- The lower half of the clamp that fixes a rover's upper arm tube to its shoulder hub.
- Datum: the shoulder axis at the hub's face; x along the tube.
- Hub: 128 mm aluminium disc with six M5 threads at x = −46, −4 and 38, y = ±35. Four 8 mm dowels stand 13 mm proud at x = ±25, y = ±39. Twelve M4 screw heads, 7 mm across and 4 high, stand on a 57 mm circle from 15°.
- Tube: 40 x 2 mm, axis 25 mm above the hub, starting at x = −71. An 8.3 mm hole at x = 50 faces the hub.
- A cap closes the clamp from above; its screws run through to the hub.
- Torque about the shoulder axis: 87 N m, 229 at peak, both ways.
- One a year.

Torque decides this part. If only the screws held it, the arm would creep in their clearance holes, so the four dowels drive it. At 229 N m each pushes with 229 / (4 × 0.0463) = 1.24 kN, and over 8 x 13 mm that is 12 MPa, which PA12 bears. The dowel holes are reamed to 7.98 mm through hub and saddle together.

The body is an eight-sided block, 147 x 92 mm and 24.5 mm high. It stops 0.5 mm short of the tube's middle, so the cap can squeeze the tube. Under the tube 5 mm of nylon remains, and a 4 mm wall closes the channel behind the tube's end.

A printed 8 mm peg stands 3 mm into the channel and enters the tube's hole, which sets the tube's place and angle. Twelve 8 mm holes clear the hub's screw heads. Printing gives channel, peg and holes in one piece.

The part in build123d (millimetres):

```python
"""Saddle. The origin is where the shoulder axis meets the tube's axis; the hub's face lies at z = -25."""

from math import cos, radians, sin
from types import SimpleNamespace as Sizes
from build123d import *

CLEAR = {3: 3.4, 4: 4.5, 5: 5.5, 6: 6.6, 8: 9, 10: 11}  # clearance holes
TIGHT = 0.02
SHOULDER_SEAT = 41
TUBE_D = 40
UPPER_PLANE = 94
CLAMP_GAP = 0.5
UPPER_TUBE = (-71, 540)
SADDLE = [(-75, -26), (-62, -46), (45, -46), (72, -27), (72, 27), (45, 46), (-62, 46), (-75, 26)]
SADDLE_SCREWS = [(x, y) for x in (-46, -4, 38) for y in (-35, 35)]
SADDLE_DOWELS, DOWEL = [(x, y) for x in (-25, 25) for y in (-39, 39)], (8, 20)  # carry the shoulder's torque from the hub into the saddle
SHOULDER_HUB_T = 7
PEG_D = 8
SADDLE_PEG_X = 50
SMALL = Sizes(name="Small", size=20, od=95, flange=8, pcd=84, screw=3, body=74, depth=25.5, out_z=19, bore=21, shaft=26, out_d=62, out_pcd=46, out_n=8,
              in_d=34, in_pcd=27.5, in_z=-31.5, stator=60, stack=10, winding=4.5, gap_d=43, rotor_bore=33, hub=16, rear=-55,
              rated=40, kind="hollow unit", rod=112, motor=0.5, grams=(938, 276, 120, 140, 54))
LARGE = Sizes(name="Large", size=25, od=115, flange=9, pcd=102, screw=4, body=90, depth=27.5, out_z=21, bore=29, shaft=35, out_d=76, out_pcd=57, out_n=12,
              in_d=42, in_pcd=35.5, in_z=-33.5, stator=70, stack=18, winding=5, gap_d=51, rotor_bore=40, hub=26, rear=-66,
              rated=87, kind="high-torque hollow unit", rod=127, motor=1.25, grams=(1428, 420, 200, 273, 112))
BRAKE_PLATE_T = 4
BRAKE_L = 29
ENCODER_GAP = 5
MAGNET = (6, 2.5)
MAGNET_GAP = 2.4
MAGNET_GRIP = 5
for _s in (SMALL, LARGE):
    _s.stack_z, _s.neck_d, _s.neck_z, _s.rear_d, _s.rear_pcd = _s.in_z - 4.5, _s.body + 6, -_s.depth - 5, _s.stator + 18, _s.stator + 9
    _s.brake_z = _s.rear - BRAKE_PLATE_T
    _s.rod_end = _s.brake_z - BRAKE_L - ENCODER_GAP + MAGNET_GAP + MAGNET[1]
    _s.shaft_end = _s.rod_end + MAGNET_GRIP + 0.6
UP, CUT, MIDDLE = (Align.CENTER, Align.CENTER, Align.MIN), Mode.SUBTRACT, [(0, 0)]


def polar(r, angle):
    return r * cos(radians(angle)), r * sin(radians(angle))


def ring(pcd, count, start=0):
    return [polar(pcd / 2, start + 360 * k / count) for k in range(count)]


def outline(points, on=Plane.XY, r=0):
    with BuildSketch(on) as shape:
        Polygon(*points, align=None)
        if r:
            fillet(shape.vertices(), r)
    return shape.sketch


def prism(points, z0, z1, on=Plane.XY, r=0, mode=Mode.ADD):
    extrude(outline(points, on.offset(z0), r), amount=z1 - z0, dir=on.z_dir, mode=mode)


def boss(d, z0, z1, at=MIDDLE, on=Plane.XY, mode=Mode.ADD):
    with Locations(*[on.location * Pos(x, y, min(z0, z1)) for x, y in at]):
        Cylinder(d / 2, abs(z1 - z0), align=UP, mode=mode)


def hole(d, z0, z1, at=MIDDLE, on=Plane.XY):
    boss(d, z0, z1, at, on, CUT)


SHOULDER_HUB_TURN = 15


def peg(x):
    boss(PEG_D, -TUBE_D / 2 - 1, -TUBE_D / 2 + 3, [(x, 0)])


SADDLE_FACE = SHOULDER_SEAT + LARGE.out_z + SHOULDER_HUB_T - UPPER_PLANE

with BuildPart() as saddle:
    prism(SADDLE, SADDLE_FACE, -CLAMP_GAP, r=6)
    hole(TUBE_D, UPPER_TUBE[0], 80, on=Plane.YZ)
    peg(SADDLE_PEG_X)
    hole(8, SADDLE_FACE, 0, ring(LARGE.out_pcd, LARGE.out_n, SHOULDER_HUB_TURN))
    hole(CLEAR[5], SADDLE_FACE, 0, SADDLE_SCREWS)
    hole(DOWEL[0] - TIGHT, SADDLE_FACE, 0, SADDLE_DOWELS)

result = saddle.part
```
